Two upright plates, 4 mm thick and 96 mm apart, form the front and back of a robot's torso. Near their top we need a cross-piece that carries the servo that turns the head.

Datum: midway between the plates, on the centre line. Each plate has two 4.5 mm holes, 25 mm to each side, all at one height. The servo is 46 mm across and stands upright on your part, its axis 6 mm forward of the datum; four M3 threads in its base lie on a 36 mm circle. The head's leads come up from below behind the servo, through a rubber grommet that needs a 16 mm hole.

Neck and head weigh about 1.2 kg, and the servo turns them with up to 6 N m. Cameras sit in the head, so the mount must not wobble. It is dry and enclosed. Quantity: 200 a year.

A flat plate between the two uprights is enough, and it also ties them together at the top. It is 96 x 66 mm, milled from 8 mm 6061.

The screws through the uprights decide the thickness. They enter the plate's ends, so the M4 threads lie in its edge, and 8 mm leaves 2 mm of metal on either side of them. A thinner plate would need bent or added flanges. The threads are 11 mm deep; a 12 mm screw engages 8 mm. As the ends are milled square, the plate sets the gap between the uprights.

Four 3.4 mm holes let M3 screws up into the servo from below. The grommet's 16 mm hole is 34 mm behind the servo's axis, so its edge clears the 46 mm case by 3 mm. Weight and torque are small for a plate this thick, and its 66 mm width keeps the two screws at each end well apart against rocking.

The part in CadQuery (millimetres):

```python
"""Neck plate. Holds the yaw servo"""

import cadquery as cq

CLEAR = {2.5: 2.9, 3: 3.4, 4: 4.5, 5: 5.5, 6: 6.6, 8: 9, 10: 11}
FRAME_X = 48
NECK_SCREWS_Y = (-25, 25)
NECK_X = -6
NECK_PORT_X, NECK_PORT_D = NECK_X + 34, 16
SERVO_CIRCLE = 36
RING_T = 8

plate = (
    cq.Workplane("XY")
    .box(2 * FRAME_X, 66, RING_T, centered=(True, True, False))
)

servo_holes = (
    cq.Workplane("XY", origin=(NECK_X, 0, 0))
    .polarArray(SERVO_CIRCLE / 2, 45, 360, 4)
    .circle(CLEAR[3] / 2)
    .extrude(RING_T)
)
port = (
    cq.Workplane("XY", origin=(NECK_PORT_X, 0, 0))
    .circle(NECK_PORT_D / 2)
    .extrude(RING_T)
)
neck_screws = (
    cq.Workplane("YZ", origin=(-FRAME_X, 0, RING_T / 2))
    .pushPoints([(y, 0) for y in NECK_SCREWS_Y])
    .circle(4 / 2)
    .extrude(11)
)

result = (
    plate
    .cut(servo_holes)
    .cut(port)
    .cut(neck_screws)
    .cut(neck_screws.mirror("YZ"))
)
```
